In a slip clutch, a bronze hub is squeezed between two of these parts, which must turn with the shaft yet slide along it. The shaft is 5.96 mm in diameter with two flats, 4.5 mm across. The hub's end face is a ring from 6.1 to 11.4 mm. The spring's force is 780 N, and at the clutch's limit of 0.9 N m each part passes on half. One of them also rests on the steps where the flats end and takes the full spring force there. Along the shaft there is 1.5 mm for that one before a fixed collar. The clutch sits in dry indoor air. 60,000 are needed a year.

The part is a flat plate with a keyed hole, so it is pierced and blanked in one stroke from 1 mm C45, then hardened and zinc plated.

The hole repeats the shaft's section with 0.1 mm of play: 6.06 mm round, 4.6 mm across the flats. It slides freely, and the flats drive it. Half of 0.9 N m on a lever of about 3.9 mm between opposite corners is 115 N at each.

The washer at the steps bears on two small segments, about 3.15 mm² together inside the hole's rounded edges: 780/3.15 = 250 MPa. Plain S355, with a yield of 355 MPa, would carry that. A thickness of 1 mm leaves 0.5 mm to the fixed collar.

Bending at the steps asks for a harder steel. Under even pressure each half of the hub's ring pushes with 390 N, about 2.15 mm further from the line through the two steps than the steps' own support. That is 840 N mm on a section 9 mm wide and 1 mm thick (1.5 mm³), or 560 MPa, at which S355 would yield. So the steel is C45, blanked soft, then quenched and tempered flat to about 350 HV; it then yields at about 900 MPa, and the thickness stays at 1 mm. Steel this hard can crack from the hydrogen that plating leaves in it, so the washers are baked at about 200 °C straight after plating.

At 13.6 mm the outside covers the whole 11.4 mm friction ring, so the outer edge stays off the bronze. The hole's round edges lie only 0.02 mm inside the ring, and 0.05 mm of side play can bring them onto it, so the blanks are tumbled before hardening, until no burr is left and the hole's edges are rounded by 0.05 mm. The hole's four corners are rounded by 0.1 mm against cracks in the quench, and still clear the shaft's. The outer edges are rounded by 0.2 mm.

The model, in OpenSCAD:

```openscad
// Keyed washer, of C45 quenched and tempered to about 350 HV.

$fn = 96;

RUN = 0.04;
SLIP = 0.1;
FRONT_BUSH_BORE = 6;
SHAFT_D = FRONT_BUSH_BORE - RUN;
FLATS = 4.5;
WASHER_D = 13.6;
WASHER_T = 1;
WASHER_EDGE = 0.2;
HOLE_CORNER = 0.1;
HOLE_EDGE = 0.05;  // the edges are tumbled, as they can reach the bronze

eps = 0.01;

function arc(centre, r, from, to, steps) =
    [for (i = [0 : steps]) let (a = from + (to - from) * i / steps)
        centre + r * [cos(a), sin(a)]];

// The outline of the keyed hole, grown by d all round.
function keyed_hole(d) =
    let (
        r = (SHAFT_D + SLIP) / 2,
        x = (FLATS + SLIP) / 2 - HOLE_CORNER,
        y = sqrt(pow(r - HOLE_CORNER, 2) - x * x),
        a = atan2(y, x),
        round_side = arc([0, 0], r + d, a, 180 - a, 32),
        half = concat(
            arc([x, y], HOLE_CORNER + d, 0, a, 12),
            [for (i = [1 : len(round_side) - 2]) round_side[i]],
            arc([-x, y], HOLE_CORNER + d, 180 - a, 180, 12)
        )
    )
    concat(half, [for (p = half) -p]);

// The hole as a solid, flared at both faces to round its edges.
module hole_cutter() {
    steps = 12;
    // depth below the face and growth of the outline, from the face inwards
    flare = [for (i = [0 : steps]) let (t = 90 * i / steps)
        [HOLE_EDGE * (1 - cos(t)), HOLE_EDGE * (1 - sin(t))]];
    levels = concat(
        [[-eps, HOLE_EDGE]],
        flare,
        [for (i = [steps : -1 : 0]) [WASHER_T - flare[i][0], flare[i][1]]],
        [[WASHER_T + eps, HOLE_EDGE]]
    );
    n = len(keyed_hole(0));
    m = len(levels);

    polyhedron(
        points = [for (l = levels) for (p = keyed_hole(l[1])) [p[0], p[1], l[0]]],
        faces = concat(
            [[for (j = [0 : n - 1]) j]],
            [for (k = [0 : m - 2]) for (j = [0 : n - 1])
                let (q = (j + 1) % n)
                each [
                    [k * n + j, (k + 1) * n + j, (k + 1) * n + q],
                    [k * n + j, (k + 1) * n + q, k * n + q]
                ]],
            [[for (j = [n - 1 : -1 : 0]) (m - 1) * n + j]]
        )
    );
}

module blank() {
    rotate_extrude($fn = 192)
        hull() {
            square([WASHER_D / 2 - WASHER_EDGE, WASHER_T]);
            for (z = [WASHER_EDGE, WASHER_T - WASHER_EDGE])
                translate([WASHER_D / 2 - WASHER_EDGE, z])
                    circle(WASHER_EDGE, $fn = 96);
        }
}

difference() {
    blank();
    hole_cutter();
}
```
